Please design the static seal between a shaft-seal cover and its bearing block, under water in a scanner basin. The cover is 26 mm square. Its round spigot, 18.96 mm in diameter, enters the block and bottoms on a bearing, which leaves a gap of 1.0 mm between the two flat faces. Four M3 screws cross the gap on a 19 mm square about the spigot's axis. The block's face is 28 mm wide there and ends 14 mm above the axis. Water stands up to 242 mm above the axis, so the pressure is only 2.4 kPa. The seal has to stay on the cover while that is offered up from the front. Each product has two, so 80 a year.

The spigot fixes the gap, so the sheet's thickness alone sets the squeeze: 1.2 mm pressed to 1.0 mm, or 17 %. That is ample for 2.4 kPa and does not bow the cover. EPDM stands permanent water.

The bore is 18.5 mm, about half a millimetre under the spigot. The gasket is stretched on and holds itself during assembly. Four 3.4 mm holes pass the screws, and 2.5 mm of rubber remains between each hole and the bore.

The outline is 28 mm square with 3 mm corners, which fills the width of the block's face. A flat shape at 80 a year is cut by laser, without a die.

The part in FreeCAD (millimetres):

```python
"""Cover gasket."""

import FreeCAD as App
import Part
from FreeCAD import Vector

CLEAR = {2: 2.4, 2.5: 2.9, 3: 3.4, 4: 4.5, 5: 5.5}
SCREW_Z = 73
GASKET_FREE = 1.2
CORNERS = [(x, SCREW_Z + z) for x in (-9.5, 9.5) for z in (-9.5, 9.5)]
COVER = 26
Y_BEARING = (8, 19, 6)
COVER_HOLES = [(x, z - SCREW_Z) for x, z in CORNERS]
COVER_GASKET_BORE = Y_BEARING[1] - 0.5  # stretched onto the spigot

side = COVER + 2
gasket = Part.makeBox(side, side, GASKET_FREE, Vector(-side / 2, -side / 2, 0))
upright = [e for e in gasket.Edges if e.BoundBox.ZLength > GASKET_FREE / 2]
gasket = gasket.makeFillet(3, upright)

holes = [Part.makeCylinder(COVER_GASKET_BORE / 2, GASKET_FREE + 2, Vector(0, 0, -1))]
for x, y in COVER_HOLES:
    holes.append(Part.makeCylinder(CLEAR[3] / 2, GASKET_FREE + 2, Vector(x, y, -1)))
gasket = gasket.cut(holes)

result = gasket
Part.show(result)
```
